Design the part that joins the left gearmotor of a small robot car to its deck. Measured from the wheel axle (x forward) and the car's middle (y outward), the gearbox's outer face is at y 59.8 mm, with two M3 through holes at x 20, 8.75 mm above and below the axle. The deck is 3 mm thick, its underside 21.5 mm below the axle and its edge at y 57 as far forward as x 31, where it steps out to y 76.5, with M3 holes at x 13.5 and 27.2, y 46.7. The wheel's back is at y 64, its 7.8 mm hub reaches in to y 61, and a 12 mm wide motor strap and the lug that holds it stand proud of the gearbox from x 28 forward, centred on the axle's height. The wheel pushes up with 21 N at y 76.5 when a hand leans on the car. Indoor use; 2,000 a year.

Only 4.2 mm lies between gearbox and wheel, and the screw heads must share it. With 1.5 mm steel and button heads of 1.65 mm, 1.05 mm stays free. So I use DC01 sheet, laser-cut, bent once and painted.

The foot goes under the deck and levers on the deck's edge, which puts 21 × 19.5 / 10.3 = 40 N on the two screws together. The inner bend radius is 2.5 mm, so the curve starts at y 57.3, just clear of the deck's edge.

The load bends the upright by 21 N × 16 mm = 336 N mm. Through the lower bolt hole 16.6 mm of width remains, 6.2 mm³, which gives about 54 MPa; the steel yields at 140 or more.

The front edge is cut back to x 26 over a height of 13 mm, so the strap has room. The rear edge is at x 9.5, 5.6 mm clear of the hub. Beside the deck the front edge is at x 30.7, 0.3 mm clear of the deck's step.

CAD program (CadQuery, mm):

```python
"""Left motor bracket: x runs forward from the axle, y outward from the gearbox's outer face, z up from the foot's underside, 23 mm below the axle."""

import cadquery as cq

SIDES = (1, -1)  # left, right
M3_CLEAR = 3.4
WHEEL_D = 61
AXLE_Z = WHEEL_D / 2
PLATE_T, PLATE_TOP, PLATE_CORNER = 3, 12, 0.5
PLATE_Z = PLATE_TOP - PLATE_T
GEAR_Y = 50.4
BOX_T = 18.8
BOLT_X = 20
BOLT_Y = 8.75
BRACKET_T, BRACKET_BEND, BRACKET_REAR, BRACKET_FRONT = 1.5, 2.5, 9.5, 30.7
BRACKET_Y = GEAR_Y + BOX_T / 2
BRACKET_HEAD = [(BRACKET_FRONT, -9.5), (26, -6.5), (26, 6.5), (31.5, 8), (31.5, 10), (27, 10), (22.5, 12.5), (18, 12.5), (15.5, 10.8), (BRACKET_REAR, 10.8)]  # heights from the axle
FOOT_END = 42
FOOT_SCREW_X, FOOT_SCREW_Y = (13.5, 27.2), 46.7

BOLTS = [(BOLT_X, s * BOLT_Y) for s in SIDES]


def angle_section(leg, height, t, bend):
    """A bent strip: the foot's underside on v = 0 toward -u, the upright's inner face on u = 0."""
    return (
        cq.Workplane("YZ")
        .moveTo(-leg, 0)
        .lineTo(-bend, 0)
        .tangentArcPoint((t, bend + t), relative=False)
        .lineTo(t, height)
        .lineTo(0, height)
        .lineTo(0, bend + t)
        .tangentArcPoint((-bend, t), relative=False)
        .lineTo(-leg, t)
        .close()
    )


BRACKET_AXLE = AXLE_Z - PLATE_Z + BRACKET_T  # above the foot's underside
BRACKET_OUTLINE = [(BRACKET_REAR, 0), (BRACKET_FRONT, 0), *[(x, BRACKET_AXLE + z) for x, z in BRACKET_HEAD]]

leg = BRACKET_Y - FOOT_END
side = (
    cq.Workplane("XZ", origin=(0, BRACKET_T, 0))
    .polyline(BRACKET_OUTLINE)
    .close()
    .extrude(leg + BRACKET_T)
    .edges("|Y and (not <Z)")
    .fillet(PLATE_CORNER)
)
bracket = (
    angle_section(leg, 2 * BRACKET_AXLE, BRACKET_T, BRACKET_BEND)
    .extrude(2 * BRACKET_FRONT)
    .intersect(side)
    .copyWorkplane(cq.Workplane("XZ"))
    .pushPoints([(x, BRACKET_AXLE + z) for x, z in BOLTS])
    .hole(M3_CLEAR)
    .copyWorkplane(cq.Workplane("XY", origin=(0, 0, BRACKET_T)))
    .pushPoints([(x, FOOT_SCREW_Y - BRACKET_Y) for x in FOOT_SCREW_X])
    .hole(M3_CLEAR)
)

result = bracket
```
